A drone's arm swings down for carrying, and this is the hinge pin it swings on. The pin crosses an aluminium block 38 mm wide, through 4 mm reamed holes in two cheeks with a 23.4 mm slot between them. In the slot sits the arm's 23 mm wide knuckle. It has two plastic bushes, each 8 mm long and flush with the knuckle's sides, with a bore of 4.0 mm once fitted.

The worst load comes from handling. A hand presses 50 N on the folded arm, 206 mm below the pin, and the arm levers on a stop 8.5 mm below the pin. That puts about 1,160 N on the pin, half through each bush.

The arm moves through 90° a few times a day, in salt spray and sand. Dealers must be able to take the pin out. Make 1,600 a year.

Salt decides the material, stainless 316, and a round pin is turned. The shank is 3.96 mm, so it runs with 0.04 mm of play in the holes and bushes.

A head 7 mm across and 1.5 mm high stops one end. At the other, a 3.2 mm groove takes an E-clip, which a dealer can pull off. The groove starts 38.1 mm from the head and is 0.05 mm wider than the clip, which leaves 0.15 mm of end play on the block. The pin ends 2 mm past the groove's start, and its bevelled end finds the bushes.

The handling load is the weak point. Each bush presses with 580 N, about 4.2 mm from its cheek: 2.4 N m on a section modulus of 6.1 mm³, or 400 MPa. Soft 316 bar yields well below that and drawn bar not far above it. The reamed holes fix the diameter, so I would use drawn bar and test this load.

CAD program (FreeCAD, mm):

```python
"""Fold pin."""

import FreeCAD as App
import Part
from FreeCAD import Vector

LEAD_IN = 0.3
PIN_D = 4
ROOT_W = 38
PIN_HEAD_D, PIN_HEAD_H, PIN_TAIL, RUN = 7, 1.5, 2, 0.04
CLIPS = {3.2: (7, 0.6), 4: (9, 0.7)}  # DIN 6799: groove, outside and thickness


def turned(profile):
    """A solid of revolution about z through (radius, z) corners."""
    points = [Vector(r, 0, z) for r, z in profile]
    face = Part.Face(Part.makePolygon(points + points[:1]))
    return face.revolve(Vector(0, 0, 0), Vector(0, 0, 1), 360)


def clip_end(r, groove, at):
    """Corners of a pin's far end: its E-clip's groove, which starts at z = at, and a lead-in."""
    width, end = CLIPS[groove][1] + 0.05, at - PIN_TAIL
    return [(r, at), (groove / 2, at), (groove / 2, at - width), (r, at - width), (r, end + LEAD_IN), (r - LEAD_IN, end), (0, end)]


FOLD_PIN = [(0, PIN_HEAD_H), (PIN_HEAD_D / 2 - LEAD_IN, PIN_HEAD_H), (PIN_HEAD_D / 2, PIN_HEAD_H - LEAD_IN), (PIN_HEAD_D / 2, 0), ((PIN_D - RUN) / 2, 0),
            *clip_end((PIN_D - RUN) / 2, 3.2, -ROOT_W - 0.1)]

result = turned(FOLD_PIN)
Part.show(result)
```
